Behind a small robot's base, a box must carry the cable and air connections and cover the wiring window. Measure heights from the base's underside, sideways from its midline (left positive) and depth back from its rear face. The box slips over a rear block 116.8 mm wide, whose sides can be reached for 12 mm ahead of that face and have M3 threads 6 mm ahead of it, at heights 16 and 54. A power socket (27 × 34 mm shell, at −37.5) and a signal socket (21 × 34 mm, at −9) sit at height 34, each with M3 threads 42 mm apart in a flange behind the panel. The power socket carries 200 V, and its earthed flange, 30 × 50 mm, must earth the box. Four M9 air unions sit at 17 and 34, heights 31 and 46, and an 8 mm grommet at 26, height 16. Unions reach 13.5 mm inward. Above height 66 a battery cover reaches 50 mm back and is open below; no 2.5 mm probe may enter. Users tug cables with 50 N. The box itself has room 55 mm back. We need 1,200 a year.

All the connections share one flat panel, so I make the box from a single 1.5 mm DC01 blank: laser-cut, bent four times, tumbled and painted. It needs no welds, and the laser cuts every opening in the same setting.

The panel stands 32 mm behind the base, which leaves 30.5 mm inside for the 13.5 mm unions and the bends of the wires. The socket openings have 0.3 mm of clearance all round. Paint would insulate the box from the power socket's earthed flange, so the 30 × 50 mm that this flange covers on the panel's inner face is masked and stays bare steel.

The floor and both sides bend forward. The sides are 117 mm apart inside and lap the block by 11.7 mm, where two M3 screws a side hold them, so a cable tug loads the screws in shear.

The top edge bends the other way. It runs back as a shelf to 50 mm and closes the battery cover from below, with a gap of 0.3 mm at the rear and 1.5 mm along the sides. Ears on the side walls reach back to the panel and shut the upper corners to about 2 mm; the bends would otherwise leave them open.

CAD program (build123d, mm):

```python
"""Connector box: x to the robot's left, y up from the base's underside, z forward from the panel's outer face.

Depths among the constants are in the base's own x, which runs forward; the base's rear face is at x = -104.
"""

import math
from collections import namedtuple
from build123d import *

Holes = namedtuple("Holes", "up level spots d depth kind through counterbore bottoming", defaults=("drill", False, None, False))
Flat = namedtuple("Flat", "up level rise outline cutter", defaults=(14,))


def ring(pcd, count, first=0, centre=(0, 0)):
    turns = [math.radians(first + 360 * k / count) for k in range(count)]
    return [(centre[0] + pcd / 2 * math.cos(a), centre[1] + pcd / 2 * math.sin(a)) for a in turns]


def toward(start, angle, distance):
    return ring(2 * distance, 1, angle, start)[0]


def oblong(u0, v0, u1, v1, r):
    return [(u0 + r, v0 + r, r), (u1 - r, v0 + r, r), (u1 - r, v1 - r, r), (u0 + r, v1 - r, r)]


def grid(us, vs):
    return [(u, v) for u in us for v in vs]


def moved(outline, to, angle=0):
    return [(*toward(toward(to, angle, u), angle + 90, v), *rest) for u, v, *rest in outline]


PITCH = {2: 0.4, 2.5: 0.45, 3: 0.5, 4: 0.7, 5: 0.8, 6: 1, 8: 1.25}
CLEARANCE = {2: 2.4, 2.5: 2.9, 3: 3.4, 4: 4.5, 5: 5.5, 6: 6.6, 8: 9}
CLINCH_SHANK = (4.2, 0.9)
LEAD_IN = 0.5
SHEET = 1.5
BACK_STEP = -92
BACK_FACE = -104
BOX_HALF = 60
BOX_FLOOR = 2
BOX_SPLIT = 66
BOX_BACK = -136
HOOD_BACK = -154
BOX_SCREW_X = -98
BOX_SCREW_Z = (16, 54)
Socket = namedtuple("Socket", "y half key field")  # field: columns, rows and their pitches
POWER_SOCKET, SIGNAL_SOCKET = Socket(-37.5, 13.5, (0, -15), (5, 5, 4.5, 5)), Socket(-9, 10.5, (3, 15), (4, 10, 3.5, 2.5))
SOCKET_Y = (POWER_SOCKET.y, SIGNAL_SOCKET.y)
SOCKET_Z = 34
SOCKET_HIGH = 34
SOCKET_PITCH = 42
AIR_INLETS = [(34, 46), (34, 31), (17, 46), (17, 31)]
UNION_THREAD = 9
GROMMET_AT = (26, 16)
GROMMET_HOLE = 8
COVER_GAP = 0.3
Panel = namedtuple("Panel", "outline holes bends", defaults=((), ()))  # an outline, or plain corners; holes are outlines
Bend = namedtuple("Bend", "at out width angle panel")  # the middle of the edge, the way out of it, and what lies beyond: u along the edge, v away from it
BEND = 2 * SHEET  # what a square bend takes of an outside size: the inner radius is one thickness


def holes(spots, d):
    return [[(*spot, d / 2)] for spot in spots]


def corners(u0, v0, u1, v1):
    return [(u0, v0), (u1, v0), (u1, v1), (u0, v1)]


BOX_WIDE = 2 * (BOX_HALF - BEND)
BOX_LOW, BOX_HIGH = BOX_FLOOR + BEND, BOX_SPLIT - COVER_GAP - BEND
SOCKET_SCREWS = grid(SOCKET_Y, (SOCKET_Z - SOCKET_PITCH / 2, SOCKET_Z + SOCKET_PITCH / 2))


def socket_shell(socket, grow=0):
    return oblong(-socket.half - grow, -SOCKET_HIGH / 2 - grow, socket.half + grow, SOCKET_HIGH / 2 + grow, 3.5 + grow)


def box_sides(back, low, high, side, screws):
    """Both side walls, from their corners as (x, z) of the base."""
    middle = (low + high) / 2
    return [Bend((way * BOX_WIDE / 2, middle), 90 - 90 * way, high - low, 90,
                 Panel([(way * (middle - z), x - back - BEND) for x, z in [(back + BEND, high), (back + BEND, low), *side]],
                       holes([(way * (middle - z), BOX_SCREW_X - back - BEND) for z in screws], CLEARANCE[3] + 0.2))) for way in (1, -1)]


def strip(length, *bends):
    return Panel(corners(-BOX_WIDE / 2, 0, BOX_WIDE / 2, length), (), [Bend((0, length), 90, BOX_WIDE, angle, panel) for angle, panel in bends])


BOX_FRONT = BACK_STEP - COVER_GAP
BOX_EAR = BOX_BACK + SHEET  # the side walls reach back to here, and shut the corners under the battery cover (IP30)
CONNECTOR_BOX = Panel(corners(-BOX_WIDE / 2, BOX_LOW, BOX_WIDE / 2, BOX_HIGH),
                      [moved(socket_shell(socket, 0.3), (socket.y, SOCKET_Z)) for socket in (POWER_SOCKET, SIGNAL_SOCKET)]
                      + holes(SOCKET_SCREWS, CLEARANCE[3]) + holes(AIR_INLETS, UNION_THREAD + 0.2) + holes([GROMMET_AT], GROMMET_HOLE),
                      [Bend((0, BOX_HIGH), 90, BOX_WIDE, -90, strip(BOX_BACK - HOOD_BACK - SHEET)),
                       Bend((0, BOX_LOW), -90, BOX_WIDE, 90, strip(BACK_FACE - COVER_GAP - BOX_BACK - BEND)),
                       *box_sides(BOX_BACK, BOX_LOW, BOX_HIGH, [(BOX_BACK + 5, BOX_FLOOR), (BOX_FRONT, BOX_FLOOR), (BOX_FRONT, BOX_HIGH + BEND), (BOX_EAR, BOX_HIGH + BEND)], BOX_SCREW_Z)])
WAY = {"X": Vector(1, 0, 0), "Y": Vector(0, 1, 0), "Z": Vector(0, 0, 1)}
ACROSS = {"X": "YZ", "Y": "XZ", "Z": "XY"}


def sense(up):
    return -1 if up[0] == "-" else 1


def level_plane(axis, level):
    """A sketch plane across the axis, whose own x and y are the other two coordinates."""
    u, v = (WAY[a] for a in ACROSS[axis])
    return Plane(WAY[axis] * level, u, u.cross(v))


def seat(up, level, spot=(0, 0), turn=0):
    """A place on a face: z along the way the face looks, x turned from the face's first coordinate toward its second."""
    u, v = (WAY[a] for a in ACROSS[up[1]])
    a = math.radians(turn)
    return Plane(WAY[up[1]] * level + u * spot[0] + v * spot[1], u * math.cos(a) + v * math.sin(a), WAY[up[1]] * sense(up)).location


def arcs(outline, grow=0, least=0.5):
    """The corners of an outline grown all round: centre, signed radius, and the angles of the outward normal where each begins and ends."""
    normals = [math.degrees(math.atan2(b[1] - a[1], b[0] - a[0]) - math.acos((a[2] - b[2]) / math.dist(a[:2], b[:2]))) for a, b in zip(outline, outline[1:] + outline[:1])]
    corners = []
    for k, (u, v, r) in enumerate(outline):
        sweep = (normals[k] - normals[k - 1]) % 360 if r > 0 else -((normals[k - 1] - normals[k]) % 360)
        radius = max(r + grow, min(r, least)) if r > 0 else min(r + grow, max(r, -least))
        centre = (u, v) if radius == r + grow else toward((u, v), normals[k - 1] + sweep / 2, (r + grow - radius) / math.cos(math.radians(sweep / 2)))
        corners.append((centre, radius, normals[k - 1], normals[k - 1] + sweep))
    return corners


def contour(axis, level, outline, grow=0):
    at = level_plane(axis, level).from_local_coords
    if len(outline) == 1:
        return Wire.make_circle(outline[0][2] + grow, Plane(seat("+" + axis, level, outline[0])))
    corners = [[at(toward(centre, a, r)) for a in (a0, (a0 + a1) / 2, a1)] for centre, r, a0, a1 in arcs(outline, grow)]
    return Wire([edge for p, q in zip(corners, corners[1:] + corners[:1]) for edge in (Edge.make_three_point_arc(*p), Edge.make_line(p[2], q[0]))])


def prism(axis, outline, start, end, grow=0):
    return Solid.extrude(Face(contour(axis, start, outline, grow)), WAY[axis] * (end - start))


def spun(section, place=Location()):
    """A section of (radius, z) points revolved about the place's z."""
    return Solid.revolve(Face(Wire.make_polygon([(r, 0, z) for r, z in section])), 360, Axis.Z).moved(place)


def hole_section(holes):
    """(radius, z) of what drill, tap and counterbore take away, from the face down."""
    r, depth = holes.d / 2, holes.depth + holes.through
    mouth = [(holes.counterbore[0] / 2, 0), (holes.counterbore[0] / 2, -holes.counterbore[1]), (r, -holes.counterbore[1])] if holes.counterbore else [(r, 0)]
    if holes.through or holes.kind == "drill":
        return [(0, 0), *mouth, (r, -depth), (0, -depth)]
    pilot, deeper = pilot_drill(holes)
    return [(0, 0), *mouth, (r, -depth), (pilot / 2, -depth), (pilot / 2, -depth - deeper), (0, -depth - deeper)]


def pilot_drill(holes):
    """The drill before a tap or reamer, and how much deeper it goes; a bottoming tap follows a flat-ended drill."""
    return (holes.d - PITCH[holes.d], (1.75 if holes.bottoming else 3) * PITCH[holes.d]) if holes.kind == "tap" else (holes.d - (0.2 if holes.d < 13 else 0.25), 1)


def removed(cut):
    """The solids that one machined feature takes away."""
    way = sense(cut.up)
    if isinstance(cut, Holes):
        return [spun(hole_section(cut), seat(cut.up, cut.level, spot)) for spot in cut.spots]
    if isinstance(cut, Flat):
        return [prism(cut.up[1], cut.outline, cut.level, cut.level + way * cut.rise)]
    r, depth = cut.d / 2, way * (cut.level - cut.floor)
    mouth = [(r + LEAD_IN, 0), (r, -LEAD_IN)] if cut.fit else [(r, 0)]
    return [spun([(0, 0), *mouth, (r, -depth), (0, -depth)], seat(cut.up, cut.level, cut.centre))]


def machine(cuts, **islands):
    """Cuts the features from the part being built; an island is an outline that the feature of that name leaves standing."""
    for name, cut in cuts.items():
        solids, island = removed(cut), islands.get(name.replace(" ", "_"))
        if island:
            solids = [solids[0].cut(removed(cut._replace(outline=island))[0])]
        add(solids, mode=Mode.SUBTRACT)


def panel_face(panel):
    if all(len(corner) == 3 for corner in panel.outline):
        rim = contour("Z", 0, panel.outline)
    else:
        rim = Wire.make_polygon(panel.outline)
    return Face(rim, [contour("Z", 0, hole) for hole in panel.holes])


def folded(panel, thick, place=Location()):
    """The solids of a panel, of its bends, and of the panels beyond them."""
    solids = [Solid.extrude(panel_face(panel), (0, 0, thick)).moved(place)]
    for bend in panel.bends:
        edge = place * Pos(*bend.at) * Rot(0, 0, bend.out - 90)
        pivot = 2 * thick if bend.angle > 0 else -thick
        across = Face(Wire.make_polygon([(x * bend.width / 2, 0, z) for x, z in ((-1, 0), (1, 0), (1, thick), (-1, thick))]))
        solids.append(Solid.revolve(across, abs(bend.angle), Axis((0, 0, pivot), (bend.angle, 0, 0))).moved(edge))
        solids += folded(bend.panel, thick, edge * Pos(0, 0, pivot) * Rot(bend.angle, 0, 0) * Pos(0, 0, -pivot))
    return solids


def clinch_holes(spots):
    return Holes("+Z", SHEET, spots, CLINCH_SHANK[0], SHEET, "drill", True)


panel = CONNECTOR_BOX
thick = SHEET
nuts = ()

with BuildPart() as part:
    add(folded(panel, thick))
    if nuts:
        machine({"nuts": clinch_holes(nuts)})

result = part.part
```
